Needed: 20,000 a year of the claw that receives the bolt in a vacuum-flange clamp. The bolt pulls it toward a second claw to squeeze two flanges.

Datum: the bolt's axis at this claw's outer face; Y toward the second claw, X away from the pipe.

- Bolt: M10 × 1.5, stainless, entering from the inner side. Its end is at Y 1.5 when tight and 11.6 when open, still held. One spanner, on its head.
- Flange, 180 mm across or more: rim edge X −9.5, face Y 8.3; groove X −12 to −17, loaded floor Y 10.3.
- Second claw: leans with 5 kN at Y 20.5 on a flat land, X 7.5 to 10.2, 19.6 mm wide, tilting up to 2°.
- Bolt pull 8 kN; groove force 3 kN, 4.5 kN at worst.
- Mass under 30 g; repeated use in clean-room air, baked at 150 °C.

The thread runs through the full 20.5 mm, so 19 mm is engaged when tight and 8.9 mm when open. At 8 kN the aluminium thread shears at about 8,000 / (π × 10 × 19 × 0.75) = 18 MPa, low enough to need no steel insert.

Lying square, the second claw's land presses on the flat inner face with 5,000 / (2.7 × 19.6) = 94 MPa, well under the 240 MPa yield of 6061-T6. Tilted, the land bears on its edge and may mark the face.

Toward the pipe, an 8 mm arm carries a lip 3.8 mm thick and 2.3 mm proud. The lip reaches the groove floor while the arm stays 0.3 mm off the rim. At 4.5 kN the arm's bending stress is 114 MPa, and the skin of its root may yield once.

The outline is constant, so the bar is extruded, sawn to 20 mm and clear anodised. Only the lip and inner face are skimmed. Steel would weigh over 60 g.

CAD program (build123d, mm):

```python
"""Tapped jaw."""

from build123d import *

FLANGE_T = 12
GROOVE_DEPTH = 2
RING_WEB = 3.9
GRIP = 2 * (FLANGE_T - GROOVE_DEPTH) + RING_WEB
JAW_WIDTH = 20
JAW_LENGTH = 20.5
JAW_HEIGHT = 27.8
BACK_X = 11
ARM_T = 8
REACH = 7.3  # throat to hook: pushed home, the lip is over the ISO-K claw groove, 2.5 to 7.5 inside the rim
LIP_T = 3.8  # the straight lip has 0.6 of play in the curved groove of ISO-K160
LIP_PROUD = 2.3  # bears on the groove's floor, so that the arm clears the rim
HOOK_R = 6
CORNER_R = 0.8
LIP_ROOT_R = 0.4  # the least radius of an extrusion die
ARM_ROOT_R = 0.8  # no die leaves it sharp; twice the least radius, for strength
EDGE_R = 0.2
BODY_DEPTH = JAW_HEIGHT - REACH
THROAT_X = BACK_X - BODY_DEPTH
HOOK_X = BACK_X - JAW_HEIGHT
LIP_Y = ARM_T + LIP_PROUD
HEEL_T = 4.3
TAKE_UP = 0.2  # the lips land this much before the heel, for the scatter of flanges and ring
HEEL_PROUD = GRIP - TAKE_UP - 2 * (JAW_LENGTH - LIP_Y)  # the heel is the jaws' fulcrum
THREAD_D = 10  # M10 x 1.5 - 6H, through
THREAD_SINK_D = 10.5


def corners(sketch, *points):
    return [sketch.vertices().sort_by_distance((x, y, 0))[0] for x, y in points]


def jaw_section(heel, stock=0):
    """Body, arm and lip, and on the head jaw a heel. The extruded bar has stock on the faces that bear."""
    with BuildSketch() as section:
        with Locations((THROAT_X, 0)):
            Rectangle(BODY_DEPTH, JAW_LENGTH + (0 if heel else stock), align=Align.MIN)
        with Locations((HOOK_X, 0)):
            Rectangle(JAW_HEIGHT, ARM_T, align=Align.MIN)
            Rectangle(LIP_T, LIP_Y + stock, align=Align.MIN)
        if heel:
            with Locations((BACK_X - HEEL_T, JAW_LENGTH)):
                Rectangle(HEEL_T, HEEL_PROUD + stock, align=Align.MIN)
        radii = {(HOOK_X, 0): HOOK_R, (THROAT_X, ARM_T): ARM_ROOT_R, (HOOK_X + LIP_T, ARM_T): LIP_ROOT_R}
        fillet([v for v in section.vertices() if v not in corners(section, *radii)], CORNER_R)
        for point, radius in radii.items():
            fillet(corners(section, point), radius)
    return section.sketch


section = jaw_section(heel=False)
hole_d = THREAD_D
sink_d = THREAD_SINK_D

with BuildPart() as part:
    extrude(section, amount=JAW_WIDTH / 2, both=True)
    fillet(part.edges().filter_by(Plane.XY), EDGE_R)
    with Locations(Plane.XZ, Plane.ZX.offset(JAW_LENGTH)):
        CounterSinkHole(hole_d / 2, sink_d / 2, counter_sink_angle=90)

result = part.part
```
